This is the front end of a robot's servo motor. It holds the front bearing and bolts the motor to a greased gear unit.

Datum: the mounting face, on the shaft's axis.
1. Gear side: a Ø70 bore, and four M6 threads on Ø100 at 45°.
2. Motor housing: its end is 14 mm behind the datum, with a Ø76 bore and four M4 threads on Ø85, the first at 22.5°.
3. Bearing 20 × 47 × 14, its front 2 mm ahead of the datum, located both ways. The 20 mm shaft's retaining ring, 1.2 mm thick, lies against its front, and goes on from the gear side before the seal.
4. Shaft seal 20 × 35 × 7, ahead of the bearing. No grease may pass, by the shaft or round the bore.
5. The flange enters a Ø120 hole.
6. Peak torque is 10 N m, and the motor of about 5 kg hangs from this piece.
7. 1600 a year.

Nearly every fit here is round and on one axis, so the shield is turned from 6061-T6 after its outline is milled. The outline is a 90 mm square with corners cut back to 118 mm across, which clears the Ø120 hole.

In front, a Ø70 pilot 12 mm long centres the motor. A groove in it takes an O-ring, and its mouth takes the shaft seal, so both grease paths are closed. Behind, a 3 mm spigot centres the Ø76 housing.

The bearing goes in from behind against a shoulder that touches only its outer ring. A retaining ring in a groove behind it locates it the other way.

Four 6.6 mm holes take the mounting screws. The four M4 tie screws are counterbored 8 mm deep, so their heads lie below the mounting face with 6 mm of metal under them.

CAD program (CadQuery, mm):

```python
"""Large front shield."""

import math
import cadquery as cq

CLEAR = {4: 4.5, 6: 6.6}
LEAD_IN = 0.5
PILOT_PLAY = 0.03
CIRCLIP_GROOVE_D, CIRCLIP_T = 49.5, 1.75
CIRCLIP_PLAY = 0.1

SIDE = 90
CORNER_D = 118
PCD = 100
BOLT = 6
PILOT = 70
NOSE = 12
FLANGE = 14
TIE_PCD = 85
STATOR_D = 76
FRONT_BEARING = (20, 47, 14)
BEARING_Z = 2
SEAL = (20, 35, 7)
SEAL_STOP_D = 31
SPIGOT = 3
TIE_GRIP = 6
TIE_SEAT_D = 7.5
BEARING_PLAY = 0.02
GROOVE_WIDTH = 2.7
GROOVE_DEPTH = 1.5
SEAL_LOW = NOSE - SEAL[2]


def flange_plate():
    """A square with its corners cut back."""
    a = SIDE / 2
    b = CORNER_D / math.sqrt(2) - a
    return (
        cq.Workplane("XY")
        .rect(SIDE, SIDE)
        .extrude(-FLANGE)
        .edges("|Z")
        .chamfer(a - b)
        .edges("|Z")
        .fillet(3)
    )


def bore():
    """The bearing seat with its circlip groove, the lip and the seal seat."""
    inside = -FLANGE - SPIGOT
    seat_r = (FRONT_BEARING[1] + BEARING_PLAY) / 2
    lip = (FRONT_BEARING[1] - 8) / 2  # it bears on the outer ring only
    seal_r = SEAL[1] / 2
    race_z = BEARING_Z - FRONT_BEARING[2]  # the rear face of the front bearing
    clip_z = race_z - CIRCLIP_T - CIRCLIP_PLAY
    return (
        cq.Workplane("XZ")
        .polyline([
            (0, inside),
            (seat_r + LEAD_IN, inside),
            (seat_r, inside + LEAD_IN),
            (seat_r, clip_z),
            (CIRCLIP_GROOVE_D / 2, clip_z),
            (CIRCLIP_GROOVE_D / 2, race_z),
            (seat_r, race_z),
            (seat_r, BEARING_Z),
            (lip, BEARING_Z),
            (lip, BEARING_Z + 1.5),
            (SEAL_STOP_D / 2, BEARING_Z + 1.5),
            (SEAL_STOP_D / 2, SEAL_LOW),
            (seal_r, SEAL_LOW),
            (seal_r, NOSE - LEAD_IN),
            (seal_r + LEAD_IN, NOSE),
            (0, NOSE),
        ])
        .close()
        .revolve(360, (0, 0, 0), (0, 1, 0))
    )


def make_front_shield():
    """Its outer face is z = 0."""
    nose = (
        cq.Workplane("XY")
        .circle((PILOT - PILOT_PLAY) / 2)
        .extrude(NOSE)
        .faces(">Z")
        .edges()
        .chamfer(LEAD_IN)
    )
    spigot = (
        cq.Workplane("XY")
        .circle((STATOR_D - PILOT_PLAY) / 2)
        .extrude(-FLANGE - SPIGOT)
        .faces("<Z")
        .edges()
        .chamfer(LEAD_IN)
    )
    nose_groove = (
        cq.Workplane("XY", origin=(0, 0, (NOSE - GROOVE_WIDTH) / 2))
        .circle(PILOT / 2 + 1)
        .circle(PILOT / 2 - GROOVE_DEPTH)
        .extrude(GROOVE_WIDTH)
    )
    shield = flange_plate().union(spigot).union(nose).cut(bore()).cut(nose_groove)
    # mounting holes
    shield = shield.polarArray(PCD / 2, 45, 360, 4).hole(CLEAR[BOLT])
    # tie holes
    return shield.polarArray(TIE_PCD / 2, 22.5, 360, 4).cboreHole(CLEAR[4], TIE_SEAT_D, FLANGE - TIE_GRIP)


result = make_front_shield()
```
